The floor of a drone's deck is 1 mm aluminium sheet and sags under its batteries. It needs a stiffener across it from spar to spar.

Datum is the floor's top face at mid-width. The two spars are tubes 32 mm across, with axes 270 mm to each side and 19 mm up. A hanger on each spar will be shaped to take the stiffener's end.

Two stiffeners share the load. Each gets 1.3 kg of battery at 205 mm to either side and 1 kg of electronics in the middle, times three on a hard landing. The batteries stand between the two stiffeners, which must also stop them from sliding, so the faces toward them should be flat and upright.

The underside of the floor stays open for tools. 24 a year.

Flat sides and low weight point to square tube. I saw 15 × 15 × 1 mm 6061-T6 to 500 mm, which fits between the spars' faces, 508 mm apart.

At 3 g the bending moment 50 mm from the middle is 38 × 65 + 14.7 × 220 = 5,700 N mm. With a rivet hole in the lower wall the section modulus is about 210 mm³, so the stress is 27 MPa.

Six 3.3 mm holes in the lower wall, at 50, 150 and 215 mm to each side, take blind rivets set from under the floor. They are reamed through floor and rib together, so all six line up. Riveted down, sheet and tube bend as one.

A 3 mm cross hole 7 mm from each end takes the pin that holds the rib in its hanger. Along the batteries the wall stays plain.

CAD program (CadQuery, mm):

```python
"""Deck rib."""

import cadquery as cq

SIDES = (1, -1)
PIN_D = 3
BOX_TUBE_WALL = 1
RIB_SIDE = 15
RIB_END, RIB_PIN_X, RIVET_D = 250, 243, 3.3  # the hole for a blind rivet ISO 15977 of 3.2
RIB_RIVETS = [(s * u, 0) for s in SIDES for u in (50, 150, 215)]


def make_deck_rib():
    """Carries the floor from spar to spar, and stops the packs lengthwise. The origin is on the tube's axis, 7.5 above the floor's top face."""
    tube = (
        cq.Workplane("YZ")
        .rect(RIB_SIDE, RIB_SIDE)
        .rect(RIB_SIDE - 2 * BOX_TUBE_WALL, RIB_SIDE - 2 * BOX_TUBE_WALL)
        .extrude(RIB_END, both=True)
    )
    rivets = cq.Workplane("XY").pushPoints(RIB_RIVETS).circle(RIVET_D / 2).extrude(-RIB_SIDE)
    pins = (
        cq.Workplane("XZ")
        .pushPoints([(s * RIB_PIN_X, 0) for s in SIDES])
        .circle(PIN_D / 2)
        .extrude(RIB_SIDE, both=True)
    )
    return tube.cut(rivets).cut(pins)


result = make_deck_rib()
```
